This cross frame ties the two sides of a thin-skinned aircraft body together and takes the landing loads, 350 N upward from a wheel 277 mm out on each side. Measured from the centre line and the skins' parting plane, it stands inside skins that reach 122 mm up and 62 mm down at the middle; it crosses two lengthwise webs, 1.5 mm thick at X ±105, and ends at ribs whose inner edges lie at X ±227. Each rib's end wall, from X 239.7 to 241.3, has a slot 12.2 mm high and 1.7 mm wide centred at Z 2. Leg sockets are bonded to its front face from X 205 to 227, a cargo floor meets that face at Z −27, and motor leads cross it near X ±76, Z −33 (front lift motors), X ±42, Z −42 (rear lift motors) and X 0, Z −45 (pusher); weight matters, and 30 are needed a year.

I cut the frame from 1.5 mm birch aircraft plywood by laser. It is light, it glues well to skins and ribs, and a flat part needs no tooling.

The edge follows the skins, 0.9 mm inside their outer face, which leaves 0.2 mm for glue. From below, two slots 1.7 mm wide run up to the parting plane. The frame drops over the webs with them, and the webs locate it. At each end a tab 12 mm high enters the rib's slot, so the ribs are set by the frame too.

Most of the middle is windows with rounded corners. Most of the bars between them are 7 to 10 mm wide, like a truss. A 24 mm hole at X ±78 passes the front lift motors' leads, and the bottom window passes those of the other three motors. Outboard of X 197 the plywood stays whole, because the leg sockets are glued there and bring in the 350 N.

CAD program (build123d, mm):

```python
"""Main frame, drawn lying flat: X runs from the centre line, Y is the height above the parting plane (Z in the aircraft), and +Z faces the nose."""

import math
from functools import cache
from build123d import *

CROWN = 1.5 * math.sqrt(3)  # makes an airfoil's crest its stated height
LEAN = 0.07  # draft at the leading edge
BODY_ROWS = [(0, -290, 470, 128, 65), (30, -280, 448, 124, 64), (60, -253, 398, 111, 60), (90, -212, 343, 91, 53), (120, -164, 296, 67, 43), (150, -117, 259, 49, 34),
             (180, -75, 232, 37, 28), (210, -41, 214, 29, 24), (241, -17, 204, 22, 19), (272, -5, 200, 17, 15), (302, 0, 198, 15, 13)]
ROOT_X = 241
SHELL = 0.7
FLANGE = 5
PLY, SLOT = 1.5, 1.7
WEB_X = 105
MAIN_Y = 56
JOINER_Z = 2
MAIN_WINDOWS, MAIN_HOLES = [(0, 74, 124, 60), (0, -36, 112, 30), (0, 12, 72, 48), (70, 12, 52, 48), (138, 6, 46, 46)], [(184, 3, 26), (84, 58, 30), (78, -31, 24)]
RIB_X = 227
RIB_TAB = 12


def steps(a, b, count):
    return [a + (b - a) * k / count for k in range(count + 1)]


def solve(f, a, b):
    """Where f, which is negative at a and positive at b, is zero."""
    for _ in range(36):
        a, b = ((a + b) / 2, b) if f((a + b) / 2) < 0 else (a, (a + b) / 2)
    return (a + b) / 2


def faired(rows, symmetric=False):
    """A cubic spline through rows, as a function of their first column."""
    rows = [(-r[0], *r[1:]) for r in rows[:0:-1]] * symmetric + list(rows)
    s, bend = [r[0] for r in rows], [[0.0] * len(r) for r in rows]
    for _ in range(40):
        for k in range(1, len(rows) - 1):
            p, q = s[k] - s[k - 1], s[k + 1] - s[k]
            bend[k] = [(6 * ((c - b) / q - (b - a) / p) - p * u - q * v) / (2 * (p + q)) for a, b, c, u, v in zip(*rows[k - 1:k + 2], bend[k - 1], bend[k + 1])]

    def row(x):
        k = min(max(sum(v <= x for v in s) - 1, 0), len(s) - 2)
        h = s[k + 1] - s[k]
        t = (x - s[k]) / h
        return [a + (b - a) * t - h * h * t * (1 - t) * ((2 - t) * u + (1 + t) * v) / 6 for a, b, u, v in zip(rows[k], rows[k + 1], bend[k], bend[k + 1])][1:]
    return row


body_row = faired(BODY_ROWS, True)


def across(x, z=0.0, cant=0.0):
    return Plane((x, 0, z), x_dir=(0, 1, 0), z_dir=(math.cos(math.radians(cant)), 0, math.sin(math.radians(cant))))


@cache
def body(x):
    front, rear, up, down = body_row(x)
    return front, rear - FLANGE, up, down, SHELL, across(x)


def airfoil(surface, s, side, t, inset=0.0):
    """The point t (0 at the leading edge, 1 at the trailing edge) of the upper (1) or lower (-1) skin, inset square to it: y and distance from the chord."""
    def point(s, t):
        front, rear, up, down, edge, _ = surface(s)
        high = CROWN * (up if side > 0 else down)
        return complex(front + (rear - front) * t * t + LEAN * high * t * (1 - t) ** 2, high * t * (1 - t * t) + edge * t * t)
    p = point(s, t)
    if inset:
        along, out = point(s, t + 1e-5) - p, point(s + 0.5, t) - point(s - 0.5, t)
        inward = -1j * along / abs(along)
        p += inward * inset * math.hypot(1, (out * inward.conjugate()).real)
    return p.real, p.imag


def closed(*edges):
    """A wire along the edges, each a curve or a point, with straight lines where they don't meet."""
    ends = [(e @ 0, e @ 1) if isinstance(e, Edge) else (Vector(e), Vector(e)) for e in edges]
    out = []
    for e, (_, b), (c, _) in zip(edges, ends, ends[1:] + ends[:1]):
        out += [e] * isinstance(e, Edge) + ([Edge.make_line(b, c)] if (b - c).length > 1e-5 else [])
    return Wire(out)


def height(x, y, side, inset):
    """How far the body's skin, inset, is from the parting plane."""
    return airfoil(body, x, side, solve(lambda t: airfoil(body, x, side, t, inset)[0] - y, 0, 1.1), inset)[1]


def arcs(points):
    """A chain of arcs through an odd number of points."""
    return [Edge.make_three_point_arc(*points[k:k + 3]) for k in range(0, len(points) - 2, 2)]


FIT = SHELL + 0.2  # from the outer skin to the edges of the skeleton


def frame_edge(y, xs, side):
    return [(x, side * min(height(abs(x), y + d, side, FIT) for d in (-PLY / 2, PLY / 2))) for x in xs]


def frame_face(y, reach, count):
    xs = steps(-reach, reach, count)
    return Face(closed(*arcs(frame_edge(y, xs, 1)), *arcs(frame_edge(y, xs[::-1], -1))))


def openings(windows, mirror_too=True):
    """Rounded windows in a plywood piece."""
    with BuildSketch(mode=Mode.PRIVATE) as sketch:
        for u, v, wide, high in windows:
            with Locations(*sorted({(u, v), (-u if mirror_too else u, v)})):
                RectangleRounded(wide, high, min(wide, high) / 3)
    return sketch.sketch


y = MAIN_Y
windows = MAIN_WINDOWS
holes = MAIN_HOLES

with BuildPart() as part:
    with BuildSketch():
        add(frame_face(y, RIB_X - 0.2, 36))
        with Locations(*[(s * (RIB_X + ROOT_X - 2) / 2, JOINER_Z) for s in (-1, 1)]):
            Rectangle(ROOT_X - RIB_X + 1, RIB_TAB)
        with Locations(*[(s * WEB_X, 0) for s in (-1, 1)]):
            Rectangle(SLOT, 100, align=(Align.CENTER, Align.MAX), mode=Mode.SUBTRACT)
        add(openings(windows), mode=Mode.SUBTRACT)
        for x, z, d in holes:
            with Locations(*{(x, z), (-x, z)}):
                Circle(d / 2, mode=Mode.SUBTRACT)
    extrude(amount=PLY / 2, both=True)

result = part.part
```
